A 3 mm square carbon tube, the arm of a toy quadcopter, lies in an open plastic channel and has to be held down near the channel's mouth. Measured from the tube's top face, the channel's rim is 3 mm higher and flat for the last 7.5 mm of its length; the channel is 3.1 mm wide at the tube and 3.2 at the rim, and bosses 4 mm either side of the tube's axis, level with the rim, take 1.7 x 6 mm screws. A landing on the arm's foot tries to lift the tube here with 20 N x 117 / 20.5 = 114 N. The yearly need is 480,000.

The clamp must press on the tube and not on the rim. Its tongue is therefore 3.15 mm long against a depth of 3.0, so 0.15 mm stays open under the plate. The tongue tapers from 3.0 to 2.9 mm and enters the channel freely.

The plate is 2 mm thick, 7 mm along the tube and 12.6 mm across its two ears. Each screw carries 57 N. Bending beside the tongue is 57 x 2.5 mm / 4.7 mm³ = 30 MPa, which ABS stands. The screws reach 3.85 mm into the bosses; the last 1.4 mm is their point, which leaves 2.5 mm of full thread. There 57 N / (π x 1.7 x 2.5 mm) = 4.3 MPa of shear, which ABS stands too.

The holes are 2 mm, clear of the screws' threads. The clamp is the same both ways round, so either end may point outward. It can be fitted upside down, though: the screws still go in, and the tube is left with 3 mm free above it. The tongue must point down, and a look after screwing shows whether it does: on a clamp that is upside down it stands 3.15 mm up from the plate, between the screw heads. A lift at the arm's end is no test, as the channel also holds the tube's inner end and lets the arm give less than 1 mm. It is injection moulded and parted at the face under the screw heads, with all draft running toward the tongue.

The part in CadQuery (millimetres):

```python
"""Boom clamp. The tube runs along x; z = 0 is the face under the screw heads, 5.15 above the tube's top face.

BOOM_Z (the tube's axis), FRAME_TOP (the channel's floor), SADDLE_TOP (its rim) and CLAMP_TOP are heights on the craft.
"""

import cadquery as cq

DRAFT = 1  # moulded plastics
BOOM = 3
BOOM_Z = 40
CLEARANCE = 2
BOSS_D = 3.7
FRAME_TOP = BOOM_Z - BOOM / 2
SADDLE_WIDE = 5.4
SADDLE_TOP = 44.5
CLAMP_LONG, CLAMP_SPAN, CLAMP_GAP, CLAMP_THICK, CLAMP_TONGUE = 7, 8, 0.15, 2, BOOM - 0.1
CLAMP_TOP = SADDLE_TOP + CLAMP_GAP + CLAMP_THICK

plate = (
    cq.Workplane("XY")
    .placeSketch(cq.Sketch().rect(CLAMP_LONG, SADDLE_WIDE + 1).vertices().fillet(0.8))
    .extrude(-CLAMP_THICK, taper=DRAFT)
)
ears = (
    cq.Workplane("XY")
    .slot2D(CLAMP_SPAN + BOSS_D + 0.9, BOSS_D + 0.9, 90)
    .extrude(-CLAMP_THICK, taper=DRAFT)
)
tongue = (
    cq.Workplane("XY")
    .workplane(offset=-CLAMP_THICK)
    .placeSketch(cq.Sketch().rect(CLAMP_LONG - 0.4, CLAMP_TONGUE + 0.1).vertices().fillet(0.4))
    .extrude(FRAME_TOP + BOOM - CLAMP_TOP + CLAMP_THICK, taper=DRAFT)
    .faces("<Z")
    .edges()
    .chamfer(0.3)
)

clamp = (
    plate.union(ears)
    .union(tongue)
    .faces(">Z")
    .workplane(origin=(0, 0, 0))
    .rarray(1, CLAMP_SPAN, 1, 2)
    .hole(CLEARANCE)
)

result = clamp
```
